Copper coils fed from a 280 V supply must be kept off the steel walls of a motor's slots, at up to 150 °C, while they are wound by needle and later potted in resin. Measured from the bore's axis with x along one tooth, a slot's wall starts under the tooth's shoe at (20, 7), runs in to the flank at y = 4.5, out along it to x = 27.5 and along the back, then mirrors onto the next tooth 60° round; its small corners have a radius of 0.6 mm and the middle of its back 9. The stack is 44 long with a 1 mm insulating board on each end, and with 12 slots in each of 1,000 motors a year, 12,000 are needed.

The liner needs heat resistance and toughness against wire pulled over it, in as little of the slot as possible. Aramid paper 0.25 thick gives both, and insulates far beyond 280 V.

It is a plain strip, about 42 x 46, die cut and creased hot over a form of the slot's shape. No moulding tool is needed, and no moulded wall could easily be this thin.

- **Section:** it follows the whole wall from shoe to shoe, and each lip runs 1 mm past its shoe, to 3.5. The coils are 5.5 thick and the shoes reach only 2.5 from the tooth's flank, so the outer turns lie over the mouth. Beside a lip of 2.5, one that slips toward the bore would touch the shoe's bare steel edge; beside this one it drops 1 mm clear of it. The 6.1 left between the lips is still more than the mouth's 4.7 at the bore, so the mouth stays open for the winding needle.
- **Lips:** the last 3.5 at each side folds inward. The 2.5 of it that lies behind the shoe holds the liner in the slot before the copper does.
- **Length 46:** it ends flush with the outer faces of both end boards. At 44 the wire could touch steel at the joint between liner and board.

The model, in OpenSCAD:

```openscad
// Slot liner.

$fn = 96;

STACK_L = 44;
POLES = 6;
TOOTH_W = 9;
SHOE_W = 14;
SHOE_R = 20;
YOKE_R = 27.5;
SLOT_CORNER = 0.6;
SLOT_BACK = 9;
LINER_T = 0.25;
LIP_OVERHANG = 1;  // past each shoe's edge, to keep the coils' outer turns off the steel
END_INSULATOR_T = 1;
LINER_L = STACK_L + 2 * END_INSULATOR_T;

function unit(v) = v / norm(v);
function xy(p) = [p[0], p[1]];
function reversed(list) = [for (i = [len(list) - 1 : -1 : 0]) list[i]];

// Points of the arc with radius r that rounds corner p between its neighbours a and b.
function rounded(a, p, b, r) =
    let (
        u = unit(a - p),
        v = unit(b - p),
        half = acos(u * v) / 2,
        centre = p + unit(u + v) * r / sin(half),
        start = p + u * r / tan(half) - centre,
        from = atan2(start[1], start[0]),
        sweep = (180 - 2 * half) * (u[0] * v[1] - u[1] * v[0] < 0 ? 1 : -1),
        steps = ceil($fn * abs(sweep) / 360)
    )
    [for (i = [0 : steps]) centre + r * [cos(from + sweep * i / steps), sin(from + sweep * i / steps)]];

// A polygon; the third number of a point is the radius of that corner, 0 for a sharp one.
module outline(points) {
    n = len(points);
    polygon([
        for (i = [0 : n - 1])
            let (p = points[i])
            each p[2] == 0
                ? [xy(p)]
                : rounded(xy(points[(i + n - 1) % n]), xy(p), xy(points[(i + 1) % n]), p[2])
    ]);
}

// Corners of the slot beside the tooth that lies along x, from shoe to shoe, with each end run on past its shoe.
function slot_wall(inset = 0) =
    let (
        pitch = 360 / POLES,
        corner = SLOT_CORNER - inset,
        shoe = SHOE_R + inset,
        flank = TOOTH_W / 2 + inset,
        yoke = YOKE_R - inset,
        near = [[shoe, SHOE_W / 2 + LIP_OVERHANG, 0], [shoe, flank, corner], [yoke, flank, corner]],
        far = [
            for (p = reversed(near))
                [p[0] * cos(pitch) + p[1] * sin(pitch), p[0] * sin(pitch) - p[1] * cos(pitch), p[2]]
        ]
    )
    concat(near, [[yoke, yoke * tan(pitch / 2), SLOT_BACK - inset]], far);

module slot_liner() {
    linear_extrude(height = LINER_L, center = true)
        outline(concat(slot_wall(), reversed(slot_wall(LINER_T))));
}

slot_liner();
```
